Design the minute hand for a pocket watch with a white dial. It is pushed onto the cannon pinion, a steel pipe that is carried round by friction and slips at 2.5 N mm when the hands are set.

Heights are from the dial's face. The pipe has a shoulder at 0.7 mm and above it a seat 1.51 mm in diameter and 0.3 mm high. The hour hand's top is at 0.5 mm, and the end of its pipe at 0.55 mm. It is 14 mm long, with a spade 1.6 mm across at 9.5 mm from the centre. The minute track runs from 17.65 to 18.45 mm from the centre, and its minute ticks are 0.2 mm wide. Above it the glass comes down to 1.05 mm at 18.3 mm radius.

The hand must be told from the hour hand at a glance, come off for service and go on again, and resist tarnish behind an unsealed glass. We make 300 watches a year, so a press die won't pay.

Without a die, I have the hand cut by laser from tempered spring steel strip, 0.2 mm thick. It lies from 0.7 to 0.9 mm above the dial, so it clears the hour hand by 0.2 mm, the end of that hand's pipe by 0.15 mm and the glass by 0.15 mm at the tip.

The tip is 18.3 mm out, inside the minute track, and only 0.1 mm wide, half the width of a minute tick, so the tick shows on both sides of it. From there the blade swells to 0.58 mm at 13.5 mm, narrows, and swells again slightly toward the boss, which gives it a shape of its own.

The bore is 1.5 mm, a 0.01 mm press on the seat, in a boss 2.8 mm across. Spring steel lets it be pulled off and pressed on again. The blade weighs about 0.01 g, so its imbalance is near 0.001 N mm, far too little to slip the pipe. It is polished, then blued, which darkens it against the white and slows rust.

CAD program (FreeCAD, mm):

```python
"""Minute hand. Its underside is at z = 0, which lies 0.7 mm above the dial's face."""

import FreeCAD as App
import Part
from FreeCAD import Vector

HAND_T = 0.2
MINUTE_BORE = 1.5
BOSS_R = 1.4
MINUTE_HAND = [(1, 0.12), (5, 0.22), (10, 0.14), (13.5, 0.29), (18.3, 0.05)]


def hand(side, bore, boss_r):
    """A hand along +x, from one side of its outline."""
    other = [(x, -y) for x, y in reversed(side)]
    points = [Vector(x, y, 0) for x, y in side + other]
    outline = Part.makePolygon(points + points[:1])
    blade = Part.Face(outline).extrude(Vector(0, 0, HAND_T))
    boss = Part.makeCylinder(boss_r, HAND_T).cut(Part.makeCylinder(bore / 2, HAND_T))
    return boss.fuse(blade).removeSplitter()


result = hand(MINUTE_HAND, MINUTE_BORE, BOSS_R)
Part.show(result)
```
